- First gear of a small servo, on the motor shaft. It drives a 50-tooth wheel at 5:1.
- Datum: the motor's front face. The shaft is 1.5 mm across, knurled to 1.58 mm near its end, and stands 3.2 mm proud. A boss round it is 1.0 mm high.
- The wheel lies 1.6 to 2.6 mm above the face, 9 mm from the shaft: module 0.3, 20 degrees, profile shift -0.4.
- A fixed roof lies 3.5 mm above the face.
- With the pinion fitted, the motor enters a bore about 5 mm across.
- Up to 22,300 rpm; 0.0123 N m at stall.
- Greased; 30,000 a year.

Ten teeth of module 0.3 give the 5:1 ratio. That few would be undercut, so the profile is shifted by +0.4, matching the wheel's -0.4 and keeping the 9 mm centres. The tips come to 3.8 mm across and pass the 5 mm bore.

The stall load is small: 0.0123 / 0.0015 = 8 N at the teeth. Free-cutting brass carries it, and turns, drills and hobs cleanly from rod. It is also soft enough for the shaft's knurl to bite into the plain 1.5 mm bore and carry the torque.

The mesh needs only 1 mm, but the pinion is 1.9 mm long to give the knurl more grip. Flush with the shaft's end, it clears the motor's boss and the roof by 0.3 mm each. About 0.5 mm of brass remains between bore and tooth roots.

The model, in CadQuery:

```python
"""Motor pinion. Its lower end, with the bore's lead-in, is on z = 0, which lies 1.3 mm above the motor's front face."""

from math import acos, cos, pi, radians, sin, tan
import cadquery as cq

MOTOR_SHAFT_D = 1.5
PRESSURE_ANGLE, ROOT_ROUND = 20, 0.3  # the roots are round to this height, in modules
BACKLASH = 0.015
MOTOR_PINION = (0.3, 10, 0.4, BACKLASH, 0.04)  # module, count, shift, thinned, topped
MOTOR_PINION_L = 1.9


def polar(radius, angle):
    return radius * cos(angle), radius * sin(angle)


def tip_d(teeth):
    module, count, shift, _, topped = teeth
    return module * (count + 2 + 2 * shift) - topped


def gear_outline(teeth):
    """Involute teeth, the first on +X."""
    module, count, shift, thinned, _ = teeth
    pitch_r, angle = module * count / 2, radians(PRESSURE_ANGLE)
    base_r, root_r, tip_r = pitch_r * cos(angle), pitch_r + (shift - 1.25) * module, tip_d(teeth) / 2
    involute = lambda a: tan(a) - a
    half = lambda r: (pi / 2 + 2 * shift * tan(angle)) / count - thinned / (2 * pitch_r) + involute(angle) - involute(acos(min(base_r / r, 1)))
    foot_r = root_r + ROOT_ROUND * module
    middle_r = (base_r + tip_r) / 2
    step = 2 * pi / count
    outline = cq.Workplane("XY").moveTo(*polar(foot_r, -half(foot_r)))
    for k in range(count):
        at = k * step
        outline = (
            outline.lineTo(*polar(base_r, at - half(base_r)))
            .threePointArc(polar(middle_r, at - half(middle_r)), polar(tip_r, at - half(tip_r)))
            .threePointArc(polar(tip_r, at), polar(tip_r, at + half(tip_r)))
            .threePointArc(polar(middle_r, at + half(middle_r)), polar(base_r, at + half(base_r)))
            .lineTo(*polar(foot_r, at + half(foot_r)))
            .threePointArc(polar(root_r, at + step / 2), polar(foot_r, at + step - half(foot_r)))
        )
    return outline.close()


result = (
    gear_outline(MOTOR_PINION)
    .moveTo(0, 0)
    .circle(MOTOR_SHAFT_D / 2)
    .extrude(MOTOR_PINION_L)
    # the bore's lead-in
    .edges(cq.selectors.NearestToPointSelector((0, 0, 0)))
    .chamfer(0.1)
)
```
